Fourteen magnets turn round the stator of a small motor, and something has to hold them and close their magnetic circuit. Measure heights from the motor's mounting face.

The magnets are arcs of 20°, 8 mm high, from 5.5 to 13.5 mm, with an outer radius of 15.28 mm. They are bonded in from below. The field in the air gap is 1.2 T at a radius of 14.2 mm. An aluminium cap closes the top: its spigot, 30.56 mm across, reaches down from 14.5 to 12.5 mm, and its rim will follow your outside diameter. Motor leads cross underneath, up to 2.6 mm high.

At 21,500 rpm each magnet, 0.33 g, presses outward. Mass at this radius slows the motor's response, so use no more than the field needs. 4,000 a year, used outdoors.

The ring carries flux first and load second, so it is mild steel, S235, turned from tube and blackened against rust.

Half of each magnet's flux runs round the wall to its neighbour. A magnet is 5 mm wide at the gap, so with a 1.4 mm wall and 10.5 mm height the steel sees 1.2 × 5 × 8 / 2 / (1.4 × 10.5) = 1.6 T, below saturation. A 1 mm wall would need 2.3 T, and the field would leak out. The ring reaches from 4 to 14.5 mm, past the magnets at both ends, which spreads the flux and gives the cap's spigot its seat. The leads stay 1.4 mm clear.

The bore is 30.6 mm and the outside 33.4 mm. The magnets press outward with about 25 N each, which the wall takes and not the bond. A slim chamfer at the lower mouth leads them in.

The model, in CadQuery:

```python
"""Flux ring."""

import cadquery as cq

BELL_D, RING_BORE, RING_Z, RING_H = 33.4, 30.6, 4, 10.5  # the ring's wall carries the magnets' flux below the steel's knee
RING_LEAD_IN = (0.2, 0.6)

bore, top, (wide, deep) = RING_BORE / 2, RING_Z + RING_H, RING_LEAD_IN
ring = (
    cq.Workplane("XZ")
    .polyline([(bore + wide, RING_Z), (BELL_D / 2, RING_Z), (BELL_D / 2, top), (bore, top), (bore, RING_Z + deep)])
    .close()
    .revolve(360, (0, 0, 0), (0, 1, 0))
)

result = ring
```
